The output shaft of a small servo, 300,000 a year. Heights in mm from the top of a fixed tower on its axis.
- Tower: 5.2 across, bore 3.04, to guide the shaft and take a thumb's push from above.
- Upper bearing: bore 6.00, from 2.45 to 4.35.
- Driver: nylon pinion, 8 teeth, module 0.5, 5.22 over the tips, 7.0 away, up to 2.3. Below -1.5 its own wheel reaches within 1.75 of the axis. Step 2.375.
- Fixed stops, tops at -1.4, at 69 degrees to each side of the driver's direction. They must allow 100 degrees each way. Their feet lie at -2.7; the walls leave a radius of 5.5.
- Sensor shaft from below: 1.5 across, flats 1.1 apart from -1.25 to 1.35, driven without play.
- On top: standard 25-tooth, 5.9 spline, up to 8.65, and a 2.5 tapping screw that enters 5.
- 0.22 N m at stall; 28 N sideways from the arm.

Wheel, bearings, stop and spline share one axis and one torque, so they are one acetal moulding that slides well in plain bores.

The step gives 19 teeth. They are 3.5 mm wide, for 0.22 N m / 4.93 mm = 45 N. The wheel is cored 1.2 mm deep from below, so it sits on the tower, which takes the thumb's push. Below that a 3.0 mm hub, 3.2 long, runs in the tower, and a 5.92 mm journal runs in the upper bearing.

The lug is 22 degrees wide and stands opposite the driver. It fills a tooth gap that never meshes and hangs 1.3 mm below the wheel, between the stops. The mould is gated there too, away from the working teeth.

The sensor's socket is 0.04 mm under the flats, so there is no play. The screw's pilot is 2.0 mm across and 5.9 deep, and 1.1 mm of solid is left between it and the socket.

CAD program (CadQuery, mm):

```python
"""Output gear. Z runs up the shaft from the underside of the wheel's teeth, 1.2 below the tower's top, and X toward the driver.
Constants that end in _Z or _TOP are heights from the case's seam, 6.25 below the tower's top."""

from math import acos, cos, hypot, pi, radians, sin, sqrt, tan
import cadquery as cq

FIT = 0.05  # play a side where one piece locates another
LEAD_IN = 0.3


class Teeth:
    def __init__(self, count, module, shift, tip_d, root_d):
        self.count = count
        self.module = module
        self.shift = shift  # modules, with the backlash taken off
        self.tip_d = tip_d
        self.root_d = root_d


def involute(angle):
    return tan(angle) - angle


def stage(module, counts, centres, pinion_shift, tip_ds, backlash):
    """A pinion and its wheel. The wheel's shift fills the centres but for the backlash, and each root clears the other's tips."""
    alpha = radians(PRESSURE_ANGLE)
    working = acos(module * sum(counts) / 2 * cos(alpha) / centres)
    shifts = (sum(counts) * (involute(working) - involute(alpha)) - backlash / module) / (2 * tan(alpha))
    return [Teeth(count, module, shift, tip_d, 2 * (centres - TIP_CLEARANCE) - other_d)
            for count, shift, tip_d, other_d in zip(counts, (pinion_shift, shifts - pinion_shift), tip_ds, tip_ds[::-1])]


PRESSURE_ANGLE = 20
TIP_CLEARANCE = 0.11
OUTPUT_CENTRES = 7.0
THIRD_PINION, OUTPUT_WHEEL = stage(0.5, (8, 19), OUTPUT_CENTRES, 0.1, (5.22, 10.7), backlash=0.04)
WELL_Z = -0.9
GEAR_GAP = 0.3
RUNNING_GAP = 0.2
FIRST_W = 0.9
SECOND_WEB = 0.9
THIRD_W = 2.4
OUTPUT_W = 3.5
BRIDGE_T = 0.7
POST_GAP = 0.15
FIRST_Z = WELL_Z + RUNNING_GAP
BRIDGE_Z = FIRST_Z + FIRST_W + 2 * FIT
SECOND_TOP = BRIDGE_Z + BRIDGE_T + POST_GAP + SECOND_WEB
THIRD_Z = SECOND_TOP + GEAR_GAP
OUTPUT_Z = THIRD_Z + THIRD_W + GEAR_GAP
SPLINE_D, SPLINE_Z, SPLINE_TOP = 5.9, 11.1, 14.9
SPLINE_TEETH, SPLINE_ROOT_D = 25, 5.4
JOURNAL_D = 5.92
HORN_PILOT_D, HORN_PILOT_DEPTH = 2.0, 5.9
HUB_D, HUB_L, CORING_DEPTH = 3.0, 3.2, 1.2
TOWER_D = 5.2
LUG_ANGLE, LUG_R, LUG_H = 22, 5.2, 1.3
POT_SHAFT_D, POT_SHAFT_FLATS, POT_KEY_Z, POT_SHAFT_TOP = 1.5, 1.1, 5.0, 7.6
KEY_GRIP = 0.04  # the output gear's socket is this much under the shaft's flats
HORN_SCREW_HOLE = 2.7


def level(z):
    return cq.Workplane("XY", origin=(0, 0, z))


def polar(radius, angle):
    return radius * cos(angle), radius * sin(angle)


def root_round_end(root_r, base_r, half_gap):
    """The radius at which a gap's round root runs into its flanks without a corner. They are radial inside the base circle."""
    centre_r = root_r / (1 - sin(half_gap))
    if centre_r * cos(half_gap) <= base_r:
        return centre_r * cos(half_gap)
    for _ in range(20):
        centre_r = root_r + base_r * (half_gap + involute(acos(base_r / centre_r)))
    return hypot(base_r, sqrt(centre_r ** 2 - base_r ** 2) - (centre_r - root_r))


def gear_outline(teeth, tooth_at=None, gap_at=None):
    """An involute spur gear with fully rounded roots, and a tooth, or else a gap, in the direction given."""
    count, module = teeth.count, teeth.module
    alpha = radians(PRESSURE_ANGLE)
    base_r = module * count / 2 * cos(alpha)
    tip_r, root_r = teeth.tip_d / 2, teeth.root_d / 2
    half_tooth = (pi / 2 + 2 * teeth.shift * tan(alpha)) / count + involute(alpha)
    round_r = root_round_end(root_r, base_r, pi / count - half_tooth)
    start_r = max(base_r, round_r)
    radii = [start_r + (tip_r - start_r) * (k / 4) ** 1.5 for k in range(5)]
    flank = [(r, half_tooth - involute(acos(base_r / r))) for r in radii]
    foot = [(round_r, flank[0][1])] if start_r - round_r > module / 20 else []
    step = 2 * pi / count
    first = radians(tooth_at) if gap_at is None else radians(gap_at) + step / 2
    foot_r, foot_angle = (foot + flank)[0]
    outline = cq.Workplane("XY").moveTo(*polar(foot_r, first - foot_angle))
    for k in range(count):
        middle = first + k * step
        rising = [polar(r, middle - a) for r, a in flank]
        falling = [polar(r, middle + a) for r, a in reversed(flank)]
        if foot:
            outline = outline.lineTo(*rising[0])
        outline = (
            outline.spline(rising[1:], includeCurrent=True)
            .threePointArc(polar(tip_r, middle), falling[0])
            .spline(falling[1:], includeCurrent=True)
        )
        if foot:
            outline = outline.lineTo(*polar(foot_r, middle + foot_angle))
        outline = outline.threePointArc(polar(root_r, middle + step / 2), polar(foot_r, middle + step - foot_angle))
    return outline.close()


def spline_outline(grip=0.0):
    """The serration of the output shaft, or less its grip that of a horn's socket."""
    step = 2 * pi / SPLINE_TEETH
    tooth = [(SPLINE_ROOT_D, -0.4), (SPLINE_D, -0.12), (SPLINE_D, 0.12), (SPLINE_ROOT_D, 0.4)]
    return [polar((d - grip) / 2, (k + part) * step) for k in range(SPLINE_TEETH) for d, part in tooth]


def flatted(z, d, across, height):
    """A round with two flats."""
    return level(z).circle(d / 2).extrude(height).intersect(level(z).rect(2 * d, across).extrude(height))


journal_top, top, hub_end = SPLINE_Z - OUTPUT_Z, SPLINE_TOP - OUTPUT_Z, CORING_DEPTH - HUB_L
coring_r = TOWER_D / 2 + RUNNING_GAP

# Wheel, cored from below for the tower that it stands on, and the hub that runs in the tower
hub = level(hub_end).circle(HUB_D / 2).extrude(HUB_L).faces("<Z").edges().chamfer(LEAD_IN / 2)
gear = (
    gear_outline(OUTPUT_WHEEL, tooth_at=0)
    .extrude(OUTPUT_W)
    .cut(level(0).circle(coring_r).extrude(CORING_DEPTH))
    .union(hub)
)

# Stop lug, hanging from a gap that never meshes
start, middle, end = [radians(a) for a in (180 - LUG_ANGLE / 2, 180, 180 + LUG_ANGLE / 2)]
lug = (
    level(-LUG_H)
    .moveTo(*polar(coring_r, start))
    .threePointArc(polar(coring_r, middle), polar(coring_r, end))
    .lineTo(*polar(LUG_R, end))
    .threePointArc(polar(LUG_R, middle), polar(LUG_R, start))
    .close()
    .extrude(LUG_H + OUTPUT_W)
)
gear = gear.union(lug)

# Journal and spline
gear = gear.union(level(OUTPUT_W).circle(JOURNAL_D / 2).extrude(journal_top - OUTPUT_W))
gear = gear.union(level(journal_top).polyline(spline_outline()).close().extrude(top - journal_top))
gear = gear.cut(
    cq.Workplane("XZ")
    .polyline([(SPLINE_ROOT_D / 2 - 0.1, top), (JOURNAL_D / 2, top), (JOURNAL_D / 2, top - 0.4)])
    .close()
    .revolve(360, (0, 0), (0, 1))
)

# Pilot hole for the horn screw, and the socket that grips the flats of the potentiometer's shaft
gear = gear.faces(">Z").workplane(origin=(0, 0, top)).cskHole(HORN_PILOT_D, HORN_SCREW_HOLE, 60, HORN_PILOT_DEPTH)
key_z = POT_KEY_Z + LEAD_IN - OUTPUT_Z
gear = (
    gear.faces("<Z")
    .workplane(origin=(0, 0, hub_end))
    .cskHole(POT_SHAFT_D + 2 * FIT, POT_SHAFT_D + LEAD_IN * 4 / 3, 60, key_z - hub_end)
)
gear = gear.cut(
    cq.Workplane(obj=cq.Solid.makeCone(POT_SHAFT_D / 2 + FIT, POT_SHAFT_FLATS / 2 - FIT, LEAD_IN, cq.Vector(0, 0, key_z)))
)
gear = gear.cut(flatted(key_z, POT_SHAFT_D - KEY_GRIP / 2, POT_SHAFT_FLATS - KEY_GRIP, POT_SHAFT_TOP - POT_KEY_Z))

result = gear
```
